Close the gear case that drives a floor robot's main brush. Datum: the output shaft's axis, x toward the motor, z from the case's back.

The case's rim is at z 12.8. It runs taut round circles of radius 15.6 at x 0, 16.9 at x 20.8 and 13 at x 38.2. Bosses 4.6 across, with 1.85 mm pilot holes, end there at (6, ±17.2) and (47.4, 0).

Your piece carries two things. The output shaft's 6 mm stub, which reaches z 14.8, turns at 1,400 rpm and presses sideways with about 4 N at stall. A fixed 2 mm pin at x 20.8 reaches z 15.1, give or take the 0.5 mm that ISO 2338 allows on its length of 16 mm, and presses with about 8 N; the gear on it ends at z 11.4 and needs 0.15 mm of play at this end. The motor's shaft ends at z 12.

Nothing may stand beyond z 17, where the chassis begins. Dust is all round. 50,000 a year.

Gear centres must hold while the motor warms the case, so I mould the cover in PBT with 30% glass, which stays stiff and takes up little water. It is a flat 2 mm plate on the rim, held by three 2.2 mm screws, two of them in rounded ears. The screws' heads end at z 16.6, inside the limit.

The pin gets a blind seat, so no dust enters there. A 2 mm plate alone would hold too little of it. Bosses on both faces deepen the seat to 4.15 mm. The chamfers and the room past the pin's end leave about 3 mm of it to bear on the pin, and 8 N on 2 × 3 mm is only 1.3 MPa; the shortest pin has 2.5 mm and 1.6 MPa. The inner boss ends at z 11.55 and so also sets the gear's 0.15 mm of play at this end.

The seat's floor is at z 15.7, because the longest pin reaches z 15.6: with a floor at z 15.2 it would hold the cover 0.4 mm off the rim. The outer boss ends at z 16.6, which leaves 0.9 mm of plastic over the seat.

The stub runs in a plain 6.2 mm bore. Both bores have a chamfered mouth, since the cover must find shaft and pin together. Glass-filled plastic can wear a plastic stub, so this bore needs grease and a life test. Open right through, it would let dust into the grease, so it ends blind at z 15.2, 0.4 mm past the stub, under a cap 9 mm across that ends at z 16.4.

CAD program (FreeCAD, mm):

```python
"""Roller cover."""

import math

import FreeCAD as App
import Part
from FreeCAD import Vector

CASE_WALL = 2  # the cover's plate
DEEP_DRAFT = 0.6  # degrees, on the bosses; the bores are straight
PLAY = 0.2  # running play between mouldings
SMALL_BOSS_D = 4.6
SMALL_CLEAR_D = 2.6
ROLLER_STAGES = [(0.6, 12, 46, 0.35), (0.8, 21, 31, 0)]  # 5.7 to 1
GEAR_PIN_D = 2
ROLLER_FIRST_Z = (8, 11.4)
END_PLAY = 0.15
CASE_DEPTH = 12.8  # from a case's back to its cover
STUB_D = 6
ROLLER_COVER_SCREWS = [(6, -17.2), (6, 17.2), (47.4, 0)]


def polar(r, angle, centre=(0, 0)):
    return centre[0] + r * math.cos(math.radians(angle)), centre[1] + r * math.sin(math.radians(angle))


def heading(a, b):
    return math.degrees(math.atan2(b[1] - a[1], b[0] - a[0]))


def slope(angle):
    return math.tan(math.radians(angle))


def centre_distance(stage):
    return stage[0] * (stage[1] + stage[2]) / 2


ROLLER_AXES = [(sum(map(centre_distance, ROLLER_STAGES[k:])), 0) for k in range(3)]


def hull(*circles):
    """The outline drawn taut round circles (centre, radius), which are given anticlockwise."""
    ways = [heading(a, b) - math.degrees(math.acos((ra - rb) / math.dist(a, b))) for (a, ra), (b, rb) in zip(circles, circles[1:] + circles[:1])]
    edges = []
    for k, (centre, r) in enumerate(circles):
        after, after_r = circles[(k + 1) % len(circles)]
        middle = ways[k - 1] + (ways[k] - ways[k - 1]) % 360 / 2
        first, mid, last = [Vector(*polar(r, angle, centre), 0) for angle in (ways[k - 1], middle, ways[k])]
        edges.append(Part.Arc(first, mid, last).toShape())
        edges.append(Part.LineSegment(last, Vector(*polar(after_r, ways[k], after), 0)).toShape())
    return Part.Face(Part.Wire(edges))


def post(place, root, end, d):
    """A round post, d across at its free end and wider toward its root."""
    height = abs(end - root)
    way = Vector(0, 0, math.copysign(1, end - root))
    return Part.makeCone(d / 2 + height * slope(DEEP_DRAFT), d / 2, height, Vector(*place, root), way)


def hole(place, mouth, floor, d):
    return Part.makeCylinder(d / 2, floor - mouth, Vector(*place, mouth))


def lead_in(d, z, way, centre=(0, 0), size=0.4):
    """Chamfers the mouth of a bore that opens up (1) or down (-1)."""
    return Part.makeCone(d / 2 + size, d / 2 - 0.1, size + 0.1, Vector(*centre, z), Vector(0, 0, -way))


O = (0, 0)  # the piece's own axis


def case_cover(circles, depth, screws, pins):
    """A flat cover with blind seats for the gear pins, each given by its place and the z of its mouth."""
    plate = hull(*circles).extrude(Vector(0, 0, CASE_WALL)).translated(Vector(0, 0, depth))
    solids = [hole(p, depth, depth + CASE_WALL, SMALL_BOSS_D + 0.8) for p in screws]
    bores = []
    for place, mouth in pins:
        solids.append(post(place, depth + CASE_WALL, depth + CASE_WALL + 1.8, 4.6))
        if mouth < depth:
            solids.append(post(place, depth, mouth, 4.6))
        bores.append(hole(place, mouth, depth + 2.9, GEAR_PIN_D + 0.08))  # clears the longest pin
        bores.append(lead_in(GEAR_PIN_D + 0.08, mouth, -1, place))
    bores += [hole(p, depth, depth + CASE_WALL, SMALL_CLEAR_D) for p in screws]
    body = plate.multiFuse(solids).removeSplitter()
    for bore in bores:
        body = body.cut(bore)
    return body


ROLLER_OUTLINE = [((0, 0), 15.6), (ROLLER_AXES[1], 16.9), (ROLLER_AXES[0], 13), (ROLLER_AXES[1], 16.9)]

cover = case_cover(ROLLER_OUTLINE, CASE_DEPTH, ROLLER_COVER_SCREWS, [(ROLLER_AXES[1], ROLLER_FIRST_Z[1] + END_PLAY)])
cover = cover.fuse(post(O, CASE_DEPTH + CASE_WALL, CASE_DEPTH + CASE_WALL + 1.6, STUB_D + 3))  # a cap that keeps dust out of the stub's grease
cover = cover.cut(hole(O, CASE_DEPTH, CASE_DEPTH + 2.4, STUB_D + PLAY))
cover = cover.cut(lead_in(STUB_D + PLAY, CASE_DEPTH, -1, size=0.3))

result = cover.removeSplitter()
Part.show(result)
```
